A robot's lamp column stands above its computer. This part joins the column to the steel deck and leaves the computer its room. Measured from the deck's top and the column's axis:

- Deck: four M6 nuts at ±122 mm across and ±55 mm along. Four M5 screw heads, 5 mm high, stand at ±100 across and ±15 along.
- Column: its foot plate lies at 147 mm height, with six M6 screws from below on a 164 mm circle, the first straight across.
- Cables go up through a 30 mm grommet on the axis and six 10 mm ones, 64.5 mm out and each 3.6 degrees anticlockwise of a column screw, seen from above. Their lips stand 2 mm proud underneath.
- Computer: 170 x 170 mm, up to 62 mm high; it needs air from the sides.
- Two lamp ballasts hang outside, left and right, each on two M4 screws at ±73 mm along and 72 mm high.
- Load: 100 N from any side, 1098 mm above the deck.
- 300 a year.

The stand is a bridge over the computer, so I fold one 4 mm steel sheet to a hat: a top for the column, two legs 204 mm apart outside, and feet turned outwards where a key reaches the screws. It is 160 mm long.

The push gives 110 N m at the deck. Along the legs, where the screws are only 110 mm apart, that is 500 N on each; across them, at 244 mm, it is 225 N. The worst direction lies between, 24 degrees off the legs, where one screw takes about 550 N. A screw sits 22 mm from the leg's middle, so a foot 50 mm wide sees 12.1 N m, about 91 MPa. Steel of 235 MPa has enough in hand.

An arch 60 mm wide and 40 mm high in each leg clears the deck's screw heads and lets air through to the computer. It also divides each foot in two.

The top has six 6.6 mm holes for the column. Its cable holes are 8 mm larger than the grommets' own holes, so the lips find room. The legs are tapped M4 for the ballasts. Powder coat finishes it.

The model, in CadQuery:

```python
"""Column stand."""

import math
import cadquery as cq

WALL = 3  # thickness of the robot's covers
DECK_Z, DECK_T = 270, 4
DECK_TOP = DECK_Z + DECK_T
COLLAR_TOP = 433
TUBES = 6
COLUMN_Z = COLLAR_TOP - 2 * WALL
LOBE_AT = 80
LOBE_ASIDE = 10
COLUMN_PORT_R = 82
LEAD_HOLE_ANGLE = 40
CLEAR = {3: 3.4, 4: 4.5, 5: 5.5, 6: 6.6}  # clearance holes
SIDES = (1, -1)


def polar(r, angle):
    return r * math.cos(math.radians(angle)), r * math.sin(math.radians(angle))


def ring_of(r, count, start=0):
    return [polar(r, start + k * 360 / count) for k in range(count)]


def grid(dx, dy, x=0, y=0):
    return [(x + i * dx / 2, y + j * dy / 2) for i in SIDES for j in SIDES]


TUBE_ANGLES = [30 + k * 360 / TUBES for k in range(TUBES)]
COLUMN_PORTS = ring_of(COLUMN_PORT_R, TUBES)
STAND_W, STAND_L, STAND_T, STAND_FOOT = 204, 160, 4, 32
STAND_SCREWS = grid(244, 110)
FOOT_PLATE_T = 6
STAND_TOP = COLUMN_Z - FOOT_PLATE_T
STAND_H = STAND_TOP - DECK_TOP
GROMMET_D = 30
LEAD_GROMMET_D = 10
LEAD_RISE = 29  # lamp leads run up inside the column, this far from the middle of a flute's lobe
BALLAST_PITCH = 146
BALLAST_Z = 346


def lead_grommet(angle):
    """The column's outside has a flute for each lamp, with two round lobes at its back. The lead of the lamp at that angle rises here, LEAD_RISE from the middle of one lobe."""
    lobe_x, lobe_y = polar(LOBE_AT, angle)
    aside_x, aside_y = polar(LOBE_ASIDE, angle - 90)
    rise_x, rise_y = polar(LEAD_RISE, angle + 180 + LEAD_HOLE_ANGLE)
    return lobe_x + aside_x + rise_x, lobe_y + aside_y + rise_y


def hat(width, height, brim, t, length):
    """A sheet folded to a hat section of that outside width and height, bent with an inside radius of t."""
    outer, inner = width / 2, width / 2 - t
    half = [(outer + brim, 0), (inner, 0), (inner, height - t)]
    top = [(outer, height), (outer, t), (outer + brim, t)]
    outline = half + [(-x, z) for x, z in reversed(half)] + [(-x, z) for x, z in reversed(top)] + top

    def at(*corners):
        return lambda e: any(
            math.hypot(abs(e.Center().x) - x, e.Center().z - z) < 0.01 for x, z in corners
        )

    return (
        cq.Workplane("XZ")
        .polyline(outline)
        .close()
        .extrude(length / 2, both=True)
        .edges("|Y")
        .filter(at((inner, 0), (outer, height)))
        .fillet(2 * t)
        .edges("|Y")
        .filter(at((outer, t), (inner, height - t)))
        .fillet(t)
    )


LEAD_GROMMETS = [lead_grommet(a) for a in TUBE_ANGLES]
STAND_TAPS = [(side * BALLAST_PITCH / 2, BALLAST_Z - DECK_TOP) for side in SIDES]

# an arch over the deck's screws, through which air reaches the computer
arch = cq.Workplane("XY").box(2 * STAND_W, 60, 80).edges("|X").fillet(10)

stand = (
    hat(STAND_W, STAND_H, STAND_FOOT, STAND_T, STAND_L)
    .cut(arch)
    .copyWorkplane(cq.Workplane("XY", origin=(0, 0, STAND_H)))
    .pushPoints([(0, 0)])
    .hole(GROMMET_D + 8)  # room for the grommets' lips
    .pushPoints(LEAD_GROMMETS)
    .hole(LEAD_GROMMET_D + 8)
    .pushPoints(STAND_SCREWS + COLUMN_PORTS)
    .hole(CLEAR[6])
    .copyWorkplane(cq.Workplane("YZ", origin=(STAND_W / 2, 0, 0)))
    .pushPoints(STAND_TAPS)
    .hole(4)
)

result = stand
```
